An 80 N pull on the cable of a hand-held mains tester must not reach the soldered cores, so this part holds the 8.8 mm rubber sheath inside the case, beside live circuitry that stays warm when the tester is left plugged in at 40 °C. With x across the cable, y along it toward the exit and z away from the case's face, the sheath rests on two ribs at y = ±1.9 mm, 1.35 mm thick at their edges, which lie at z = 0; two 5.9 mm bosses with 2.35 mm pilot holes end in the same plane at x = ±11 mm. A bend relief fills the space from y = 6 mm outward, and production is 20,000 testers a year with one such part in each.

Glass-filled PA6 suits a part that must keep squeezing rubber for years in a warm case, because it creeps less than plain nylon; the V0 grade is for the live circuit beside it.

An arch over the cable leaves 7.4 mm above the ribs, so it presses the 8.8 mm sheath by 1.4 mm. A cross tooth, 1.4 mm thick, reaches 1.2 mm further, to 6.2 mm. It presses midway between the two ribs, and so pushes the sheath into a wave that a pull must drag straight.

The arch's mouth is 8.8 mm wide, so the round cable enters before it is squeezed. The ears seat on the bosses, so the shape sets the squeeze, not the screwdriver.

Ears and arch are both 3.5 mm thick. With 2.9 mm screws in the 3.2 mm holes, an 80 N pull bears on each ear with 40 / (2.9 x 3.5) = 3.9 MPa. Everything opens along z, for a plain two-plate injection mould.

The model, in build123d:

```python
"""Cable clamp."""

from build123d import *

DRAFT = 1
CLEAR_D = 3.2
RIB = 1.4
CABLE_D = 8.8  # bought to within 0.3
CLAMP_X = 11
CLAMP_W = 8
CLAMP_T = 3.5
CLAMP_SQUEEZE = 1.4
CLAMP_TOOTH = 1.2


def rounded(corners):
    """A polygon; a third number rounds that corner."""
    with BuildSketch() as sketch:
        Polygon(*[c[:2] for c in corners], align=None)
        for x, y, radius in (c for c in corners if len(c) == 3):
            fillet(sketch.vertices().sort_by_distance((x, y, 0))[0], radius)
    return sketch.sketch


def rib(length, thickness, root, tip):
    """A rib along x that hangs from z = root."""
    with BuildPart() as part:
        with BuildSketch(Plane.YZ):
            with Locations((0, (root + tip) / 2)):
                Trapezoid(thickness, root - tip, 90 - DRAFT / 2, rotation=180)
        extrude(amount=length / 2, both=True)
    return part.part


def clamp_arch(wall):
    """With the saddle it shuts the sheath in on four sides; its mouth is as wide as the cable."""
    gap, mouth = CABLE_D - CLAMP_SQUEEZE, CABLE_D / 2 + wall
    half, crown = gap / 2 + wall, gap + wall
    with BuildPart() as part:
        with BuildSketch(Plane.XZ):
            add(rounded([(mouth, 0), (half, crown, half - 0.4), (-half, crown, half - 0.4), (-mouth, 0)]))
        extrude(amount=CLAMP_W, both=True)
    return part.part


with BuildPart() as part:
    Box(4 * CLAMP_X, 2 * CLAMP_W, 2 * CLAMP_T)
    add(clamp_arch(CLAMP_T))
    add(clamp_arch(0), mode=Mode.SUBTRACT)
    add(rib(CABLE_D, RIB, CABLE_D, CABLE_D - CLAMP_SQUEEZE - CLAMP_TOOTH))  # bites between the saddle's two ribs
    with BuildSketch():
        SlotCenterToCenter(2 * CLAMP_X, CLAMP_W)
    extrude(amount=CABLE_D + CLAMP_T, taper=DRAFT, mode=Mode.INTERSECT)
    with GridLocations(2 * CLAMP_X, 0, 2, 1):
        Hole(CLEAR_D / 2)

result = part.part
```
